Inside a driven tool holder, this upright shaft takes power from a spur gear down to a crown wheel. Heights are in mm above the crown wheel's axis, which the shaft's axis meets at 90°.
- Crown wheel: 25 teeth, module 1.75, 8 wide, 24° pressure angle, 20° left-hand spiral. The shaft needs 15 teeth to match, with 0.08 backlash.
- Needle bearing 18 x 26 x 16 without inner ring: 24 to 40.
- Ball bearing 10 x 26 x 8, for thrust: 40 to 48.
- Spur gear, bore 10 with two flats 8.5 apart: 48 to 60.5.
- Shim ring 8 x 14 x 1: 60.5 to 61.5.
- Ball bearing 8 x 22 x 7: 61.5 to 68.5.
- Load: 10.8 Nm at up to 8,300 rpm; 980 N at the bevel teeth.
- Shaft and bearings go in together from above, through a 29 bore with its floor at 14.
- The room is greased. The maker has no bevel-gear cutting machine; 300 a year.

Pinion and shaft are one piece, because the pinion's root is under 15 mm across at its small end and leaves little for a hub. The blank is turned from 16MnCr5, the teeth are milled on five axes, and the part is case hardened and ground. The needles roll directly on the 18 mm length behind the teeth, so that surface must be hard.

From the pinion up, the diameters fall from 18 to 10 to 8 mm, so every bearing and the spur gear slide on from the top. A 14.5 mm shoulder passes thrust to the ball bearing's inner ring without touching the outer one.

Two flats drive the spur gear. Counted as a plain 8.5 mm round, that section sees 16 x 10.8 Nm / (π x 8.5³) = 90 MPa in torsion, which is low for this steel.

The tooth tips are blunted to 27.8 mm and pass the 29 mm bore with 0.6 mm all round. The small end stays 0.5 mm off its floor.

The model, in CadQuery:

```python
"""Pinion shaft."""

from math import acos, asin, atan2, cos, degrees, hypot, log, pi, radians, sin, tan
import cadquery as cq

SNUG = 0.006
TIGHT = 0.01
GAP = 0.2  # the flats begin this far below the spur gear; the 10 mm seat ends as far below its top, so the shim bears on the gear
EDGE = 0.5
SPUR_Z = 52.5
SPUR_W = 8
PINION = (1.75, 15, 25, 8)
BEVEL_PRESSURE = 24
SPIRAL = 20
ADDENDUM = 0.85
DEDENDUM = 1.15
BACKLASH = 0.08
OFFSET_SEAT = (10, 8.5)
B6000 = (10, 26, 8)
B608 = (8, 22, 7)
NK1816 = (18, 26, 16, 2.5)
PINION_BRG = 24
TOP_BRG = 61.5
THRUST_SHOULDER = 14.5
THRUST_BRG = PINION_BRG + NK1816[2]
EAR_Z = THRUST_BRG + B6000[2]


def solid(outline):
    points = [(0, outline[0][1]), *[(d / 2, z) for d, z in outline], (0, outline[-1][1])]
    return cq.Workplane("XZ").polyline(points).close().revolve(360, (0, 0, 0), (0, 1, 0))


def drive_flats(seat, z0, z1):
    return (
        cq.Workplane("XY", origin=(0, 0, z0))
        .polarArray((seat[1] - SNUG) / 2, 0, 360, 2)
        .box(seat[0], seat[0], z1 - z0, centered=(False, True, False))
    )


def bevel_blank(module, teeth, mate, face):
    """Toe, the land that blunts the tip, and heel of a bevel gear whose apex is the origin."""
    cone, toe = atan2(teeth, mate), 1 - 2 * face / (module * hypot(teeth, mate))
    (d, z), heel = [(module * (teeth + 2 * h * cos(cone)), module * (mate / 2 - h * sin(cone))) for h in (ADDENDUM, -1.4)]
    land = d - 2 * EDGE
    return [(round(d, 1), round(z, 1)) for d, z in [(d * toe, z * toe), (land, z * land / d), (land, z + EDGE * tan(cone)), heel]]


def bevel_teeth(body, gear, hand):
    """Cuts spherical involute gaps along a spiral; hand is 1 or -1."""
    module, teeth, mate, _ = gear
    cone, length = atan2(teeth, mate), module * hypot(teeth, mate) / 2
    base = asin(sin(cone) * cos(radians(BEVEL_PRESSURE)))

    def involute(c):
        return acos(min(1, cos(c) / cos(base))) / sin(base) - acos(min(1, tan(base) / tan(c)))

    def flank(height, side):
        c = cone + height * module / length
        a = side * ((pi + BACKLASH / module) / 2 / teeth + involute(c) - involute(cone))
        ray = cq.Vector(sin(c) * sin(a), sin(c) * cos(a), cos(c))
        return ray * (length / ray.dot(cq.Vector(0, sin(cone), cos(cone))))

    left, right = [[flank(-0.9 + 0.4 * k, side) for k in range(6)] for side in (-1, 1)]
    heel = cq.Wire.assembleEdges([
        cq.Edge.makeSpline(left),
        cq.Edge.makeLine(left[-1], right[-1]),
        cq.Edge.makeSpline(right),
        cq.Edge.makeThreePointArc(left[0], flank(-DEDENDUM, 0), right[0]),
    ])
    twist = hand * degrees(tan(radians(SPIRAL)) / sin(cone))
    origin, axis = cq.Vector(0, 0, 0), cq.Vector(0, 0, 1)
    gap = cq.Solid.makeLoft([heel.scale(k).rotate(origin, axis, twist * log(k)) for k in (0.5, 0.7, 0.9, 1.1)])
    gaps = [gap.rotate(origin, axis, 360 / teeth * i) for i in range(teeth)]
    return cq.Workplane(obj=body.val().cut(*gaps)).clean()


def shaft_end(d, z):
    return [(d, z - EDGE), (d - 2 * EDGE, z)]


def gear_shaft(gear, race_end):
    """A bevel gear, and behind it the race for its needles."""
    blank = bevel_blank(*gear)
    return [*blank, (NK1816[0], blank[-1][1]), *shaft_end(NK1816[0], race_end)]


PINION_SHAFT = [*gear_shaft(PINION, THRUST_BRG - EDGE), (THRUST_SHOULDER, THRUST_BRG - EDGE), (THRUST_SHOULDER, THRUST_BRG),
                (OFFSET_SEAT[0] + TIGHT, THRUST_BRG), *shaft_end(OFFSET_SEAT[0] + TIGHT, SPUR_Z + SPUR_W - GAP),
                (B608[0] + SNUG, SPUR_Z + SPUR_W - GAP), *shaft_end(B608[0] + SNUG, TOP_BRG + B608[2])]

shaft = solid(PINION_SHAFT).cut(drive_flats(OFFSET_SEAT, EAR_Z - GAP, SPUR_Z + SPUR_W))
shaft = bevel_teeth(shaft, PINION, 1)

result = shaft
```
